- Needed: 1,000 a year, for a single-use tissue chip.
- Carries a stream over a gel strip, 2.4 mm long in X and 0.6 mm wide, and connects all the chip's liquids.
- Datum: strip's centre, this part's underside.
- Below: silicone layer, 28 x 20 mm, centred, with 2 mm pads to be reached at (±6.8, 4.5) for gel and (±2.7, ±4.5) for medium. Rings of 0.7 mm bore at (±12.4, -8.4) align the two within 0.1 mm.
- Between them: porous film, pierced over the pads, a quarter disc of radius 23.5 mm from corner (-10.8, 10) towards +X and -Y. Its outer edge can leak; keep the stream's openings 0.5 mm clear.
- Every port takes 2.5 mm tube by hand; gel ports also take pipette tips, 0.9 mm at the end.
- Water at 1.5 bar must not expel a tube.
- Height limit: 5.3 mm. No glue; ethanol, 37 °C.

A tube held without fittings calls for a material that stretches, so this is a silicone block, plasma-bonded below. It is cast on a master with the channel's ridge, while stepped pins in the lid core the ports. Each port therefore widens upwards.

The 1.8 mm bore is stretched 1.39 times by the tube, and a 2.6 mm lead-in starts it. A shoulder 3 mm down stops the tube 1.1 mm above the channel's roof; this sets the 4.3 mm thickness. In the gel ports the shoulder lies 2 mm down, leaving a 1 mm neck, 2.1 mm long, for the tip to wedge in. At 1.5 bar a tube is pushed out with 4.9 mm² x 0.15 MPa = 0.74 N; its grip is to be tested.

The channel, 0.3 x 0.2 mm, ends in ports at x = ±9.2, whose necks clear the film's edge by 0.6 mm or more. Two 0.5 mm dots centre in the rings. The outline stands 0.3 mm inside the lower layer, so a small misplacement leaves no overhang.

The model, in FreeCAD:

```python
"""Upper layer. The straight groove faces down; the membrane is its floor."""

import FreeCAD as App
import Part
from FreeCAD import Vector

BLOCK_L, BLOCK_W = 28, 20
LEDGE = 0.3  # the upper layer stands back from the lower one's edge
UPPER_T = 4.3
PORT_D = 1.8
MOUTH_D, LEAD_IN = 2.6, 0.5  # cored by stepped pins, where a laboratory punches plain holes
TUBE_DEPTH, SHOULDER_H, NECK_D = 3, 0.2, 1
GEL_DEPTH = 2
END_PORT_X, GEL_PORT_X, DRAIN_PORT_X = 9.2, 6.8, 2.7
ROW_Y = 4.5
CHANNEL_W = 0.3
CHANNEL_H = 0.2  # depth
MARK_X, MARK_Y = 12.4, -8.4
DOT_D = 0.5
END_PORTS = [(-END_PORT_X, 0), (END_PORT_X, 0)]
GEL_PORTS = [(-GEL_PORT_X, ROW_Y), (GEL_PORT_X, ROW_Y)]
REAR_PORTS = [(-DRAIN_PORT_X, ROW_Y), (DRAIN_PORT_X, ROW_Y)]
FRONT_PORTS = [(x, -y) for x, y in REAR_PORTS]
TUBE_PORTS = END_PORTS + REAR_PORTS + FRONT_PORTS
MARKS = [(-MARK_X, MARK_Y), (MARK_X, MARK_Y)]


def port(depth):
    """The room of one port, from the upper layer's underside: neck, shoulder at that depth, bore and lead-in."""
    seat = UPPER_T - depth
    neck = Part.makeCylinder(NECK_D / 2, seat - SHOULDER_H)
    shoulder = Part.makeCone(NECK_D / 2, PORT_D / 2, SHOULDER_H, Vector(0, 0, seat - SHOULDER_H))
    bore = Part.makeCylinder(PORT_D / 2, depth - LEAD_IN, Vector(0, 0, seat))
    mouth = Part.makeCone(PORT_D / 2, MOUTH_D / 2, LEAD_IN, Vector(0, 0, UPPER_T - LEAD_IN))
    return neck.multiFuse([shoulder, bore, mouth])


length, width = BLOCK_L - 2 * LEDGE, BLOCK_W - 2 * LEDGE
layer = Part.makeBox(length, width, UPPER_T, Vector(-length / 2, -width / 2, 0))

layer = layer.cut(Part.makeBox(2 * END_PORT_X, CHANNEL_W, CHANNEL_H, Vector(-END_PORT_X, -CHANNEL_W / 2, 0)))
for x, y in MARKS:
    layer = layer.cut(Part.makeCylinder(DOT_D / 2, CHANNEL_H, Vector(x, y, 0)))

for x, y in TUBE_PORTS:
    layer = layer.cut(port(TUBE_DEPTH).translated(Vector(x, y, 0)))
for x, y in GEL_PORTS:
    layer = layer.cut(port(GEL_DEPTH).translated(Vector(x, y, 0)))

result = layer.removeSplitter()
Part.show(result)
```
